When a fitter sets the zero of a robot's roll axis, he needs a small, replaceable place for the reference mark on the turning side of the joint. That is this part's whole job. It isn't a stop and takes no force.

It sits on a machined flat on the edge of a round collar. The flat is 15 mm wide, measured along the roll axis, and 48 mm long. Two M4 threads, 8 mm deep, lie on the flat's centre line, 32 mm apart and equally far from its ends. The rear edge of the flat is a joint face against the next link, and nothing may reach over it.

The collar turns ±180° close to hoses, so keep the part low and free of sharp corners. Expect weld dust and wiping with solvent. 300 a year.

With no load to carry, the cheapest stiff piece will do: a laser-cut strip of 2 mm DC01 steel, painted so that a scribed mark shows. A printed one could come off with the solvent.

It is 48 mm long, as the flat is, and 14 mm wide. It lines up with the flat's front edge and so ends 1 mm short of the joint face. The two 4.5 mm holes sit 32 mm apart, 7.5 mm from the front edge, over the threads. At the rear edge that leaves 14 − 7.5 − 2.25 = 4.25 mm of metal beside each hole.

The corners have a 2 mm radius and the edges are tumbled, because hoses pass close by. Low button-head screws suit it for the same reason. If the mark is damaged, two screws free the strip and the link stays untouched.

CAD program (CadQuery, mm):

```python
"""Roll dog.

x runs rearward along the roll axis, with the flat's front edge at x = 417;
y runs along the flat from its middle, and z outward from its face.
"""

import cadquery as cq

FOREARM_LENGTH = 640
CLEAR = {3: 3.4, 4: 4.5, 5: 5.5, 6: 6.6, 8: 9, 10: 11}
SHEET = 2  # the strip's thickness
BARREL_FRONT = -207
COLLAR_THICK = 15
COLLAR_BACK = FOREARM_LENGTH + BARREL_FRONT - 1
DOG, DOG_SCREWS = (14, 48), 32

COLLAR_FRONT = COLLAR_BACK - COLLAR_THICK
DOG_SPOTS = [((COLLAR_FRONT + COLLAR_BACK) / 2, z) for z in (-DOG_SCREWS / 2, DOG_SCREWS / 2)]

dog = (
    cq.Workplane("XY", origin=(COLLAR_FRONT, 0, 0))
    .box(*DOG, SHEET, centered=(False, True, False))
    .edges("|Z")
    .fillet(2)
    .faces(">Z")
    .workplane(origin=(0, 0, 0))
    .pushPoints(DOG_SPOTS)
    .hole(CLEAR[4])
)

result = dog
```
